- Job: carry a clamp piston's push out of its air cylinder to a drawbar.
- Datum: the piston's front face, with the piston fully back. It then travels 42 mm forward.
- Behind the datum, the piston has an 18 mm bore, 8 mm long, then a pocket with a 3 mm washer and an M16 x 1.5 nut. The piston ends at 28 mm. No air may leak through this bore.
- Ahead of it, fixed in the cylinder, are a 25 mm bronze bush at 42.5 to 62.5 mm and a 25 mm lip seal at 65.5 to 72.5 mm. Screw heads end at 86.5 mm.
- The seal is fitted over the rod's front end; its free lip measures 24 mm.
- The drawbar screws in with M16 x 1.5, 26 mm deep, and is locked by a nut. The rod must be held by a spanner meanwhile.
- Push is 7.0 kN; the piston nut gets 80 N m.
- 40 are needed yearly.

The rod has to slide in a bush and a seal, and take a thread at each end. I turn it from 42CrMo4 bar, then grind and hard chrome the running length against wear. It is 24.92 mm before plating, which leaves room for the chrome and a sliding fit in the 25 mm bush.

Full diameter runs 85 mm from the shoulder, past the seal at both ends of the stroke. A 3 mm ramp then drops to 23 mm, so the spanner flats' corners pass the 24 mm lip without cutting it. The 21 mm flats begin at 89 mm, still 2.5 mm clear of the screw heads when the piston is back.

The push goes through the shoulder, not the tail thread. At 80 N m the nut pulls with about 80 / (0.2 x 0.016) = 25 kN, or 172 MPa in the 13.6 mm thread relief. An O-ring in the 17.96 mm seat closes the piston's bore, and the tail ends 1 mm inside the piston.

The part in build123d (millimetres):

```python
"""Piston rod. z = 0 at the shoulder on the piston."""

import math
from build123d import *

EDGE = 0.5  # broken edge
LEAD = 1  # lead-in
SLIP = 0.04  # play of spigots and sliding fits, off the shaft
CHROME = 0.02
FINE = 1.5  # pitch of the turned threads
RELIEF_W, RELIEF_DEEP = 3, 1.2  # thread reliefs
SEAL_RAMP = 3  # length of the lead-ins for seals
DRILL_POINT = 118
TAP_PAST, TAP_ROOM = 2, 3  # pitches by which a thread goes past its screw, and the drill past the thread
PITCH = {4: 0.7, 5: 0.8, 6: 1, 8: 1.25, 10: 1.5, 12: 1.75}
NPT_3_8 = (16.7, 1.411)
PIPE_DRILL = {NPT_3_8: 14.7}
PISTON_L = 28
PISTON_BORE = 18
PISTON_POCKET_L = 20
ROD_D, ROD_L, ROD_FLATS, ROD_FLATS_L = 25, 101, 21, 12
ROD_END_D = 23  # the rod seal's lip clears the flats
ROD_ORING = (15, 1.8)
GLAND_DEEP = {5.3: 4.55, 2.65: 2.1, 2: 1.6, 1.8: 1.4, 1.5: 1.15}
GLAND_WIDE = {5.3: 6.2, 2.65: 3.6, 2: 2.8, 1.8: 2.5, 1.5: 2}
DRAWBAR_THREAD = 16
DRAWBAR_ENGAGED = 26
DOWN = (Align.CENTER, Align.CENTER, Align.MAX)
CUT = Mode.SUBTRACT


def half_section(*corners):
    """Half the section of a turned piece. A corner is (diameter, z); a third value chamfers it or, if negative, rounds it."""
    with BuildSketch(Plane.XZ) as section:
        Polygon(*[(d / 2, z) for d, z, *_ in corners], align=None)
        for d, z, size in (corner for corner in corners if len(corner) == 3):
            corner = section.vertices().sort_by_distance((d / 2, z, 0))[0]
            chamfer(corner, size) if size > 0 else fillet(corner, -size)
    return section.sketch


def drilled(d, depth):
    """A blind hole down from z = 0, with the drill's point."""
    point = d / 2 / math.tan(math.radians(DRILL_POINT / 2))
    with BuildPart() as hole:
        revolve(half_section((0, 0), (d, 0), (d, -depth), (0, -depth - point)), Axis.Z)
    return hole.part


def tap_drill(d, pitch):
    return PIPE_DRILL.get((d, pitch), round(d - pitch, 1))


def tapped(d, engaged, pitch=None):
    """A blind tapped hole down from z = 0."""
    pitch = pitch or PITCH[d]
    with BuildPart() as hole:
        Cylinder(d / 2, engaged + TAP_PAST * pitch, align=DOWN)
        add(drilled(tap_drill(d, pitch), engaged + (TAP_PAST + TAP_ROOM) * pitch))
    return hole.part


def groove(d, z, width, root, *corner):
    """Corners of a groove in the diameter d, in rising z."""
    return (d, z - width / 2), (root, z - width / 2, *corner), (root, z + width / 2, *corner), (d, z + width / 2)


def oring_groove(d, z, ring, *corner):
    return groove(d, z, GLAND_WIDE[ring[1]], d - 2 * GLAND_DEEP[ring[1]], *corner)


PISTON_ROD_D = ROD_D - SLIP - 2 * CHROME
ROD_SEAT_L = PISTON_L - PISTON_POCKET_L - LEAD
ROD_TAIL_L = PISTON_L - LEAD

rod, seat, neck = PISTON_ROD_D, PISTON_BORE - SLIP, DRAWBAR_THREAD - 2 * RELIEF_DEEP
ramp = ROD_L - ROD_FLATS_L - LEAD
with BuildPart() as piston_rod:
    revolve(half_section(
        (0, -ROD_TAIL_L), (DRAWBAR_THREAD, -ROD_TAIL_L, LEAD), (DRAWBAR_THREAD, -ROD_SEAT_L - RELIEF_W), (neck, -ROD_SEAT_L - RELIEF_W), (neck, -ROD_SEAT_L),
        (seat, -ROD_SEAT_L, EDGE), *oring_groove(seat, -ROD_SEAT_L / 2, ROD_ORING), (seat, 0), (rod, 0),
        (rod, ramp - SEAL_RAMP), (ROD_END_D, ramp), (ROD_END_D, ROD_L, EDGE), (0, ROD_L)), Axis.Z)
    with Locations((0, 0, ROD_L)):
        add(tapped(DRAWBAR_THREAD, DRAWBAR_ENGAGED, FINE), mode=CUT)
        with GridLocations(ROD_FLATS + ROD_D, 0, 2, 1):  # spanner flats
            Box(ROD_D, ROD_D, ROD_FLATS_L, align=DOWN, mode=CUT)

result = piston_rod.part
```
